- Two hanging masts on a stacking gantry are joined at their feet by a frame that bends round behind the load. This part is the first length of that frame, at each mast.
- Datum: the machine's vertical turning axis.
- It starts on the mast's rear flange, 150 mm behind the axis. The flange is flat from 776 to 875 mm out to the side.
- Its centreline runs straight back, 845 mm out to the side, to a corner 420 mm behind the axis. There the next length turns inward by 45 degrees; it will take whatever section is chosen here.
- A mast foot may be pushed by 500 N, sideways or lengthways.
- 24 a year, dusty hall.

Stiffness in both directions with little hanging weight points to a closed tube: 90 x 50 x 4 mm in S235, set with the 90 mm upright. The 50 mm width then lies between 820 and 870 mm from the axis, wholly on the flat of the flange, so it can be welded all round.

From flange to corner the centreline is 270 mm. One end is sawn square for the flange. The other is cut at 22.5 degrees, half the bend, so that the next tube, cut alike, meets it with the same outline and the walls line up for a butt weld.

A 500 N side push gives 135 N m at the corner, only about 8 MPa. Sawing and welding replace bending, which would need tools for this section.

The part in FreeCAD (millimetres):

```python
"""Hoop stub. The origin is the middle of its square end, on the mast's flange, not the turning axis.
z runs straight back along the centreline, x is upright, and y points out to the side, where the tube is longest."""

from math import radians, tan
import FreeCAD as App
import Part
from FreeCAD import Vector

MAST_WIDTH = 300
HOOP = (90, 50, 4)  # box (w, h, wall)
HOOP_KNEE = 420
HOOP_MITRE = 22.5


def rounded_bar(w, h, r, length):
    bar = Part.makeBox(w, h, length, Vector(-w / 2, -h / 2, 0))
    return bar.makeFillet(r, [e for e in bar.Edges if e.BoundBox.ZLength > length / 2])


w, h, wall = HOOP
length = HOOP_KNEE - MAST_WIDTH / 2
spare = h

piece = rounded_bar(w, h, 2 * wall, length + spare).cut(
    rounded_bar(w - 2 * wall, h - 2 * wall, wall, length + spare)
)

rise = h * tan(radians(HOOP_MITRE))
waste = Part.Face(Part.makePolygon([
    Vector(-w, -h, length - rise),
    Vector(-w, h, length + rise),
    Vector(-w, h, length + 2 * spare),
    Vector(-w, -h, length + 2 * spare),
    Vector(-w, -h, length - rise),
])).extrude(Vector(2 * w, 0, 0))

result = piece.cut(waste)
Part.show(result)
```
